Joins a model snow groomer's rear boom to the hull, lifts it and limits its swing. Datum: the lift pivot's axis, at the machine's middle.

- Pivot: a 4 mm pin across the machine, between hull ears 70 mm apart.
- Boom: 8 mm thick, its mid-plane 12 below the pivot. It swings 25° either way on an upright 4 mm pin, 16 behind. Its eye has a 6 mm radius, and its flanks open at 30° to its centreline.
- Lift link: pulls at a 2 mm screw, 12 behind and 20.8 above. The link runs to the right of a plane 10 mm right of the middle.
- Two side rams pivot on screws 30 mm either side, 12 behind; their feet rest 8 below the pivot.
- Boom, tiller and snow: 0.55 kg, centred 140 behind. Link force up to 180 N, with the 2 Nm lift servo stalled at the bottom of its travel.
- Wet snow. 10 a year.

The pins cross at right angles and a lever stands up between them, so any sheet or plate version would be several joined pieces. Printed in PA12 powder it is one.

A crossbar, 69.4 mm long and 11 mm thick round the pin, turns between the ears. Below it a fork with 4 mm cheeks takes the boom with 0.3 mm above and below. The hanging load puts about 0.67 Nm on the fork; over 12.6 mm between the cheeks that is 53 N each, about 3 MPa on the pin.

The fork's inner flanks open at 55° to the centreline, so the boom's own 30° flanks meet them flat after 25°. No stop screws are needed.

The lever is 8 mm thick and 24 mm long. At its root 180 N × 18.5 mm gives about 29 MPa, against roughly 45 that printed PA12 bears. Wings 8 mm thick carry the rams, with 1.7 mm holes for self-tapping screws. Pin holes are 4.2 mm and masked from paint.

CAD program (build123d, mm):

```python
"""Hitch. Lifts between the hull's ears. The boom swings in its fork, whose flanks are the stops.

Drawn where it sits in the machine: the lift pivot's axis is at y = 194, z = 46; +y is to the rear, +x to the left.
"""

import math
from build123d import *

STANDARD_SERVO = dict(l=40, w=20, below=27, above=10, out=10, span=48, pair=10, ear=2.5, hole=3.4, spline=6, arm=(12, 16))
SERVO_EAR_X = 6
FRAME_X = 34.7
PIVOT_HOLE = 4.1
HITCH_PIVOT, HITCH_LEVER, HITCH_LEVER_ANGLE, HITCH_LEVER_T, SWING_Y = (194, 46), 24, 60, 8, 210
SWING_RANGE = 25
BOOM_Z = 34
BOOM_T = 8
BOOM_EYE = 6
BOOM_FLANK = 30
RAM_ROOT_X = 30
RAM_ROOT_Y = -4
X = Vector(1, 0, 0)
SIDES = (1, -1)
CUT = Mode.SUBTRACT
BELOW = (Align.CENTER, Align.CENTER, Align.MAX)


def polar(r, angle, about=(0, 0)):
    return about[0] + r * math.cos(math.radians(angle)), about[1] + r * math.sin(math.radians(angle))


def heading(a, b):
    return math.degrees(math.atan2(b[1] - a[1], b[0] - a[0]))


def facing(point, way, across=None):
    """A place at point whose z looks along way."""
    return Location(Plane(Vector(point), x_dir=across, z_dir=way))


def polygon(points):
    """A face through the points, looking up whichever way they run."""
    area = sum(a[0] * b[1] - a[1] * b[0] for a, b in zip(points, [*points[1:], points[0]]))
    return Face(Wire.make_polygon(points if area > 0 else points[::-1]))


def hull(*circles):
    """What a band encloses that runs counter-clockwise round the circles (centre, radius)."""
    runs = []
    for (a, ra), (b, rb) in zip(circles, circles[1:] + circles[:1]):
        side = heading(a, b) - math.degrees(math.acos((ra - rb) / math.dist(a, b)))
        runs.append((polar(ra, side, a), polar(rb, side, b), side))
    edges = []
    for (centre, r), before, after in zip(circles, runs[-1:] + runs[:-1], runs):
        if r:
            edges.append(Edge.make_three_point_arc(before[1], polar(r, before[2] + (after[2] - before[2]) % 360 / 2, centre), after[0]))
        edges.append(Edge.make_line(after[0], after[1]))
    return Face(Wire(edges))


def pad(face, plane, start, end, mode=Mode.ADD):
    """Extrudes a sketch from start to end along the plane's normal."""
    extrude(plane.offset(start) * face, amount=end - start, dir=plane.z_dir, mode=mode)


def drill(d, depth, *places):
    with Locations(*places):
        Cylinder(d / 2, depth, align=BELOW, mode=CUT)


def circle(r, centre=(0, 0)):
    return Face(Wire.make_circle(r, Plane((*centre, 0))))


HITCH_LUG = polar(HITCH_LEVER, HITCH_LEVER_ANGLE, HITCH_PIVOT)
HITCH_ARM_X = tuple(v - SERVO_EAR_X for v in STANDARD_SERVO["arm"])

z, jaw = BOOM_Z, BOOM_T / 2 + 0.3
tangent = lambda s: polar(BOOM_EYE + 0.02, 90 - s * (BOOM_FLANK + SWING_RANGE + 90), (0, SWING_Y))
flank = lambda s: polar(40, 90 - s * (BOOM_FLANK + SWING_RANGE), tangent(s))
with BuildPart() as part:
    pad(hull((HITCH_PIVOT, 5.5), ((HITCH_PIVOT[0] + 1, z), 4)), Plane.YZ, -FRAME_X, FRAME_X)
    pad(hull(((-12, HITCH_PIVOT[0] + 2), 2), ((12, HITCH_PIVOT[0] + 2), 2), ((0, SWING_Y), 8)), Plane.XY, z - jaw - 4, z + jaw + 4)
    pad(hull(((-RAM_ROOT_X, HITCH_PIVOT[0] + 2), 4), ((RAM_ROOT_X, HITCH_PIVOT[0] + 2), 4), ((RAM_ROOT_X, SWING_Y), 4), ((-RAM_ROOT_X, SWING_Y), 4)), Plane.XY, z - BOOM_T / 2, z + BOOM_T / 2)
    pad(polygon([tangent(1), flank(1), (0, SWING_Y + 60), flank(-1), tangent(-1), (0, SWING_Y - BOOM_EYE - 1.5)]), Plane.XY, z - jaw, z + jaw, CUT)
    pad(circle(BOOM_EYE + 0.3, (0, SWING_Y)), Plane.XY, z - jaw, z + jaw, CUT)
    pad(hull((HITCH_PIVOT, 5), (HITCH_LUG, 3.5)), Plane.YZ, -HITCH_ARM_X[1], HITCH_LEVER_T - HITCH_ARM_X[1])
    drill(PIVOT_HOLE + 0.1, 2 * FRAME_X, facing((FRAME_X, *HITCH_PIVOT), X))
    drill(PIVOT_HOLE + 0.1, 30, (0, SWING_Y, z + 15))
    drill(2.2, HITCH_LEVER_T, facing((-HITCH_ARM_X[1], *HITCH_LUG), -X))
    drill(1.7, BOOM_T, *[(s * RAM_ROOT_X, RAM_ROOT_Y + SWING_Y, z + BOOM_T / 2) for s in SIDES])

result = part.part
```
